Round the rear opening of a cart, the thin outer wall needs a stiff top edge, and the closed hatch needs something to land on. Please design that piece. Datum: cart centre on the floor, x forward, z up.

The wall's inner face follows a plan of 1,397 x 847 mm with 98.5 mm corner radii; its top is at z = 313. Two steel posts, 25 mm square, end at z = 309, at x = -640, y = ±290. Two rubber buffers, 20 mm across, stand on z = 313 at x = -665, y = ±200. A battery between x = -605 and -235, y = ±130, must lift out, and hands must reach the units beside it, out to y = ±270. A drain channel crosses the cart from x = -179 forward.

Someone leaning on the hatch puts 250 N on each buffer. Drips get in here. Ten a year.

Posts and wall top leave exactly 4 mm, so this is a flat U of 4 mm S235, laser-cut in one piece and welded to the wall all round. Bare, it would rust under the drips, so rim and wall are painted together after welding.

The side arms are 30 mm wide. That stiffens the wall's edge and leaves the opening clear to y = ±393. They end at x = -195, 16 mm short of the drain channel.

The rear strip is deeper, 73.5 mm, because it has to cover both the post tops and the buffers. It is also where the load goes. Each buffer stands 90 mm inboard of its post, so 250 N x 90 mm = 22,500 N mm. On a section of 73.5 x 4² / 6 = 196 mm³ that makes 115 MPa, half of the steel's yield, without counting help from the wall. The strip's inner edge at x = -625 stays 20 mm behind the battery.

The model, in FreeCAD:

```python
"""Rear rim. X and Y are the cart's; z = 0 is the rim's underside, 309 mm above the floor."""

import FreeCAD as App
import Part
from FreeCAD import Vector

CART_L, CART_W, CORNER_R = 1400, 850, 100
SKIRT_T = 1.5
RIM_T = 4
RIM_W = 30
HATCH_X = -170
REAR_POST_X = -640


def plan(inset, x0, x1):
    """The cart's plan, inset from the outside, between x0 and x1, as a plate RIM_T thick."""
    length, width = CART_L - 2 * inset, CART_W - 2 * inset
    outline = Part.makeBox(length, width, RIM_T, Vector(-length / 2, -width / 2, 0))
    corners = [e for e in outline.Edges if e.BoundBox.ZLength > RIM_T / 2]
    outline = outline.makeFillet(CORNER_R - inset, corners)
    span = Part.makeBox(x1 - x0, CART_W + 10, RIM_T, Vector(x0, -(CART_W + 10) / 2, 0))
    return outline.common(span)


def make_rear_rim():
    rim = plan(SKIRT_T, -CART_L, HATCH_X - 25)
    return rim.cut(plan(SKIRT_T + RIM_W, REAR_POST_X + 15, 0))


result = make_rear_rim()
Part.show(result)
```
